Where a robot's fixed side wall meets its removable end cover, something behind the joint must hold the cover flush.

- Both are 2 mm steel sheet with their outer faces in one plane. A 0.5 mm gap separates their vertical edges.
- Take the side wall's edge as x = 0, positive toward the cover, and z from the floor.
- The cover has two 4.5 mm holes at x = 7, at z = 94 and z = 155. It is taken off often, from outside, with one hand tool.
- The side wall is flat from x = −30 to 0 and may be welded to.
- Both sheets reach from z = 38 to z = 181. There is 15 mm of free depth behind them.
- A knock on the end of the robot may put 250 N along x on this joint.
- Needed: 800 a year, for left-hand and right-hand joints alike.

A flat strip behind both sheets keeps them in one plane by itself. I cut it by laser from 4 mm S235, 42 × 100 mm, and spot weld it to the side wall.

It overlaps the wall by 25 mm, enough for a row of spots, and reaches 17 mm past the edge behind the cover. Two M4 threads lie on the cover's holes, 61 mm apart. The 4 mm thickness gives them nearly six turns, so no nuts have to be held or fitted, and an M4 × 6 screw through the 2 mm cover ends flush with the back.

The knock loads each screw with 125 N at most if both share it. The holes are not quite central in the height, but the strip is flat and can be turned over, so one part serves both hands. Corners of 3 mm radius keep it from catching leads.

The model, in build123d:

```python
"""Cover strap, lying flat and centred on the origin: x points toward the cover, y up, z through the thickness.

Its middle comes to x = -4, z = 124 at the joint. STRAP_X and COVER_SCREW_X count from the robot's middle, where the side wall's edge is at 232.
"""

from build123d import *

STRAP_W, STRAP_H, STRAP_T, STRAP_X, STRAP_Z = 42, 100, 4, 228, 124
COVER_SCREW_X, COVER_SCREW_Z = 239, (94, 155)


def plan(z):
    return Plane.XY.offset(z)


def rounds(plane, spots, d):
    with BuildSketch(plane) as sketch:
        with Locations(*spots):
            Circle(d / 2)
    return sketch.sketch


def oblongs(plane, spots, w, h, r=0):
    with BuildSketch(plane) as sketch:
        with Locations(*spots):
            RectangleRounded(w, h, r) if r else Rectangle(w, h)
    return sketch.sketch


def cut(sketch, depth):
    """Takes a sketch out of the piece being built, so deep on both sides of its plane."""
    extrude(sketch, amount=depth, both=True, mode=Mode.SUBTRACT)


with BuildPart() as strap:
    extrude(oblongs(plan(0), [(0, 0)], STRAP_W, STRAP_H, 3), amount=STRAP_T)
    cut(rounds(plan(0), [(COVER_SCREW_X - STRAP_X, z - STRAP_Z) for z in COVER_SCREW_Z], 4), STRAP_T)

result = strap.part
```
